Last gear of a small reduction box; turns a rack pinion in front and a position sensor behind. Datum: inner face of the box's rear wall, z forward along the axis, mm.
- Driven by a pinion: module 0.5, 10 teeth, shift 0.4, 10.18 away, z = 4.9 to 8.0; ratio 3:1.
- Rear bush: bore 3.32, z = −2.83 to 0.
- Front bush: bore 4.92, z = 8.3 to 9.4.
- Rack pinion: 3 wide, pressed on from the front, starts at z = 9.55. It must fit at one angle only.
- Sensor: D-shaft 1.5 across, flat 0.4 from centre, z = −2.9 to 1.3, pushed in from behind. It must read without play.
- 0.144 N·m at stall, swinging 150°; up to 55 N on the front bush, 11 N on the rear.
- Greased, −10 to 45 °C. Quantity: 300,000 a year.

Torque, two journals and the sensor's drive all meet on this axis. One moulding in nylon with 30 % glass keeps them in line without a metal shaft.

- The wheel has 30 teeth, 2.7 mm wide: 144/7.5 = 19 N at the pitch circle. Its web is sunk 0.6 mm on each side, to even out the thickness.
- The front journal is 4.8 mm across, because the overhung pinion loads it most. The rear one is 3.2 mm.
- A collar in front and a shoulder behind set the float at 0.07 mm each.
- The pinion sits on a 3.4 mm square with one corner cut, so it goes on one way.
- Three ribs in the D-hole crush by 0.05 mm on the sensor's shaft and take out the play.
- A 1.6 mm core, 7 mm deep from the front, thins the square, the front journal and the hub, so that they sink less. Between it and the D-hole, 3.45 mm of the shank stays solid, 4.2 mm thick. It may sink or hold a void there, but that stretch runs in no bush and carries only the rear bush's 11 N and the sensor's drag.

The part in build123d (millimetres):

```python
"""Output gear.

Z = 0 is the rear face of the toothed wheel, 5.4 in front of the brief's datum; Z points forward.
OUTPUT_X and the other levels along the axis count from a plane 1.5 behind that datum.
"""

from math import acos, cos, degrees, pi, radians, sin, tan
from build123d import *

DRAFT = 0.5
KEY = 2.0  # default corner cut of keyed(); the square has its own, SQUARE_KEY
SLIDE_PLAY = 0.15
CASE_X = 10.9  # front face of the gear case
SLIDER_BACK = CASE_X + SLIDE_PLAY
PRESSURE_ANGLE = 20
OUTPUT_WHEEL = (0.5, 30, 0.1)
BACKLASH = 0.15  # in modules, taken off the wheels and the rack
WHEEL_ADDENDUM, DEDENDUM, ROOT_ROUND = 1.05, 1.3, 0.4  # in modules
RACK_W = 3.0


def pitch_r(gear):
    return gear[0] * gear[1] / 2


def step(start, length, angle):
    """The point that lies a length from start, at an angle."""
    return (start[0] + length * cos(radians(angle)), start[1] + length * sin(radians(angle)))


GEAR_FLOOR = 1.5
GEAR_ROOF = 9.8
OUTPUT_X = 6.9
OUTPUT_W = 2.7
END_PLAY = 0.07
STUB_D = 3.2
SHANK_D = 4.2
JOURNAL_D = 4.8
HUB_D, RIM_D, WEB_SINK, CORE_D, CORE_L = 6.0, 11.2, 0.6, 1.6, 7.0  # output gear
SQUARE = 3.4
SQUARE_R = 0.4
SQUARE_KEY = 0.9
DISH_DEEP = 0.3
SQUARE_L = RACK_W - DISH_DEEP
LEAD_IN = 0.3
POT_X = -1.4
POT_SHAFT_D, POT_FLAT, POT_SHAFT_L = 1.5, 0.4, 4.2
D_HOLE_PLAY, D_RIB_R, D_RIB_CRUSH, D_RIB_PITCH, D_LEAD_L = 0.07, 0.2, 0.05, 0.7, 1.0  # its hole in the output gear
STUB_X = POT_X + 0.2


def teeth(gear, thin=0.0, addendum=1.0):
    """An involute spur outline with round roots and a tooth on +X; thin and addendum are in modules."""
    module, count, shift = gear
    alpha = radians(PRESSURE_ANGLE)
    base = pitch_r(gear) * cos(alpha)
    root = pitch_r(gear) + module * (shift - DEDENDUM)
    tip = pitch_r(gear) + module * (shift + addendum)
    foot = max(base, root + module * ROOT_ROUND)
    pitch = 360 / count

    def on_flank(radius, side, tooth):
        roll = acos(min(base / radius, 1))
        half = (pi / 2 + 2 * shift * tan(alpha) - thin) / count + tan(alpha) - alpha - tan(roll) + roll
        return step((0, 0), radius, tooth * pitch + side * degrees(half))

    with BuildSketch(mode=Mode.PRIVATE) as outline:
        with BuildLine():
            for k in range(count):
                for side in (-1, 1):
                    ThreePointArc(*[on_flank(r, side, k) for r in (foot, (3 * foot + 2 * tip) / 5, tip)])
                RadiusArc(on_flank(tip, -1, k), on_flank(tip, 1, k), -tip)
                ThreePointArc(on_flank(foot, 1, k), step((0, 0), root, (k + 0.5) * pitch), on_flank(foot, -1, k + 1))
        make_face()
    return outline.sketch


def keyed(width, height, radius, key=KEY):
    """A rounded rectangle with its lower left corner cut off."""
    with BuildSketch(mode=Mode.PRIVATE) as outline:
        Rectangle(width, height)
        chamfer(outline.vertices().sort_by_distance((-width, -height))[0], key)
        if radius:
            fillet(outline.vertices(), radius)
    return outline.sketch


def pot_shaft_section(grow):
    """The potentiometer's D-shaft."""
    with BuildSketch(mode=Mode.PRIVATE) as outline:
        Circle(POT_SHAFT_D / 2 + grow)
        with Locations((POT_FLAT + grow, 0)):
            Rectangle(POT_SHAFT_D, 2 * POT_SHAFT_D, align=(Align.MIN, Align.CENTER), mode=Mode.SUBTRACT)
    return outline.sketch


# Runs in both halves of the gearbox and turns the potentiometer
stub_end, rear_shoulder = STUB_X - OUTPUT_X, GEAR_FLOOR + END_PLAY - OUTPUT_X
shoulder, square_end = SLIDER_BACK - OUTPUT_X, SLIDER_BACK + SQUARE_L - OUTPUT_X
with BuildPart() as gear:
    extrude(teeth(OUTPUT_WHEEL, BACKLASH, WHEEL_ADDENDUM), OUTPUT_W, dir=(0, 0, 1))
    # Web between rim and hub
    with BuildSketch(Plane.XY, Plane.XY.offset(OUTPUT_W)):
        Circle(RIM_D / 2)
        Circle(HUB_D / 2, mode=Mode.SUBTRACT)
    extrude(amount=WEB_SINK, both=True, mode=Mode.SUBTRACT)
    # Rear journal and its shoulder, thrust collar, front journal and square
    with BuildSketch(Plane.XZ):
        collar = GEAR_ROOF - END_PLAY - OUTPUT_X
        Polygon((0, stub_end), (STUB_D / 2 - LEAD_IN, stub_end), (STUB_D / 2, stub_end + LEAD_IN), (STUB_D / 2, rear_shoulder),
                (SHANK_D / 2, rear_shoulder), (SHANK_D / 2 + 0.1, 0), (HUB_D / 2, 0), (HUB_D / 2, collar), (JOURNAL_D / 2, collar),
                (JOURNAL_D / 2, shoulder - LEAD_IN / 2), ((JOURNAL_D - LEAD_IN) / 2, shoulder), (0, shoulder), align=None)
    revolve(axis=Axis.Z)
    with BuildSketch(Plane.XY.offset(shoulder)):
        add(keyed(SQUARE, SQUARE, SQUARE_R, SQUARE_KEY))
    extrude(amount=square_end - shoulder)
    chamfer(gear.edges().group_by(Axis.Z)[-1], LEAD_IN)
    with BuildSketch(Plane.XY.offset(square_end)):
        Circle(CORE_D / 2)
    extrude(amount=-CORE_L, taper=DRAFT, mode=Mode.SUBTRACT)
    # Three crush ribs grip the D-shaft, so the position is read without play
    extrude(Pos(0, 0, stub_end) * pot_shaft_section(D_HOLE_PLAY), POT_SHAFT_L + LEAD_IN, mode=Mode.SUBTRACT)
    with BuildSketch(Plane.XY.offset(stub_end + D_LEAD_L)):
        out = D_RIB_R - D_RIB_CRUSH
        with Locations((POT_FLAT + out, -D_RIB_PITCH / 2), (POT_FLAT + out, D_RIB_PITCH / 2), (-POT_SHAFT_D / 2 - out, 0)):
            Circle(D_RIB_R)
    extrude(amount=POT_SHAFT_L + LEAD_IN - D_LEAD_L)

result = gear.part
```
